- Removable cover over the hot sample inlet in the top of a gas chromatograph's lid. It keeps fingers off parts at up to 300 °C.
- Datum: the inlet's vertical axis, at the lid's upper face.
- The opening to cover is 90 mm wide and 118 mm long, its centre 17 mm behind the axis.
- The lid has M3 threads for thumb screws on the opening's centreline, 49 mm ahead of the axis and 83 mm behind it.
- The septum nut, 21.9 mm across its corners, stands from 0.6 to 12.1 mm above the lid. Users change the septum with a 19 mm spanner, cover in place.
- For a liner change the cover lifts straight off over that nut.
- A gas tube runs rearward from the axis, its top 1.6 mm below the lid's face.
- Room: 67 mm to the lid's left edge, 86 mm to another cover on the right.
- Wiped with ethanol. Quantity: 1,500 a year.

The lid supports the cover all round, and a gas tube passes 1.6 mm under the lid's face, where a rib would touch it. The cover is a flat plate of 1 mm steel, cut in one operation and powder coated, which also stands up to wiping.

At 104 x 146 mm it overlaps the opening by 7 mm at the sides and 14 mm at the ends. The ends need more because the thumb screws sit 7 mm outside the opening. Their holes are 3.4 mm, free on M3.

The 26 mm hole is centred on the inlet, 17 mm ahead of the plate's middle. It leaves 2 mm round the septum nut's corners: enough to lift the cover off without catching, too little for a finger. About 11 mm of the nut stands above the plate for the spanner, so a septum change doesn't disturb the cover. That part of the nut stays bare, though, and is hot enough to burn, so the plate carries a hot-surface symbol 20 mm high, midway in the 30 mm between the hole and the front thumb screw's head. It is screen-printed on the powder coat in two-part epoxy ink, which withstands ethanol.

The corners are rounded to 12 mm, as hands work round them.

The part in OpenSCAD (millimetres):

```openscad
// Inlet cover, drawn at its place in the instrument with the lid shut.
// The brief's datum is at [-74, 108, 456]; x runs to the right, y to the rear, z up.
// After coating, a hot-surface symbol 20 mm high is printed on top, its middle at [-74, 80].

$fn = 96;

eps = 0.01;
T = 1;
CLEAR_3 = 3.4;
LID_TOP = 456;
ZONE_X = 74;
ZONE_Y = 108;
INLET = [-ZONE_X, ZONE_Y];
HATCH_Y = 125;
HATCH = [90, 118];  // the opening over the inlet and the first bends of its tubes
COVER_SCREWS = [for (s = [1, -1]) [-ZONE_X, HATCH_Y + s * 66]];
CORNER_R = 12;

module rounded_rectangle(size, r) {
    offset(r = r)
        square([size[0] - 2 * r, size[1] - 2 * r], center = true);
}

module drill(d, depth, points) {
    for (p = points)
        translate([p[0], p[1], -eps])
            cylinder(d = d, h = depth + 2 * eps);
}

translate([0, 0, LID_TOP])
    difference() {
        translate([-ZONE_X, HATCH_Y, 0])
            linear_extrude(height = T)
                rounded_rectangle([HATCH[0] + 14, HATCH[1] + 28], CORNER_R);
        drill(26, T, [INLET]);
        drill(CLEAR_3, T, COVER_SCREWS);
    }
```
